- Stops a robot's battery pack from rattling in its pocket.
- The pack weighs 397 g, is 131 mm long and 38 mm wide, and stands on fixed ribs. Its long edges are rounded with 9 mm.
- The pocket's roof lies 1.4 mm above the pack's top.
- The pack is pushed in from below, and a cover closes the pocket. The part must come along with the pack when it is replaced.
- Loads: shaking on tiles and sills, and the pack's weight when the robot is turned over.
- The pack gets warm and varies a little in height.
- One a robot, 200,000 a year.

What is missing is a little spring force over a gap that varies. Soft foam 2 mm thick fills the 1.4 mm with 30 per cent of squeeze, so it still presses when a pack comes out slightly low. A hard rib in the roof would either leave play or keep the cover from closing.

The rounded edges leave a flat only 38 - 2 × 9 = 20 mm wide on top of the pack. The pad is 16 mm wide and so lies wholly on it. Its 60 mm of length, at the middle of the pack, keep the pack from rocking.

Foam with an adhesive back is stuck on the pack before assembly, and leaves with it. It is cut from sheet on a steel-rule die. The corners have a radius of 2 mm, so they don't peel as the pack slides in.

The model, in build123d:

```python
"""Battery pad."""

import math
from build123d import *

DRAFT = 1
BATTERY_PAD = (-30, 30, -8, 8)
BATTERY_PAD_T = 2


def oblong(x0, x1, y0, y1, r=0):
    with BuildSketch() as sketch:
        with Locations(((x0 + x1) / 2, (y0 + y1) / 2)):
            RectangleRounded(abs(x1 - x0), abs(y1 - y0), r) if r else Rectangle(abs(x1 - x0), abs(y1 - y0))
    return sketch.sketch


def draw(sketch, start, end, mode=Mode.ADD, draft=DRAFT, on=Plane.XY):
    """Extrudes the sketch from level start to level end above a plane; it narrows on the way by its draft."""
    faces = [face for part in (sketch if isinstance(sketch, list) else [sketch]) for face in (on.offset(start) * part).faces()]
    extrude(Sketch(faces), abs(end - start), dir=on.z_dir * math.copysign(1, end - start), taper=draft, mode=mode)


def plain(sketch, start, end, mode=Mode.ADD, on=Plane.XY):
    """The same without draft."""
    draw(sketch, start, end, mode, 0, on)


with BuildPart() as pad:
    plain(oblong(*BATTERY_PAD, 2), 0, BATTERY_PAD_T)

result = pad.part
```
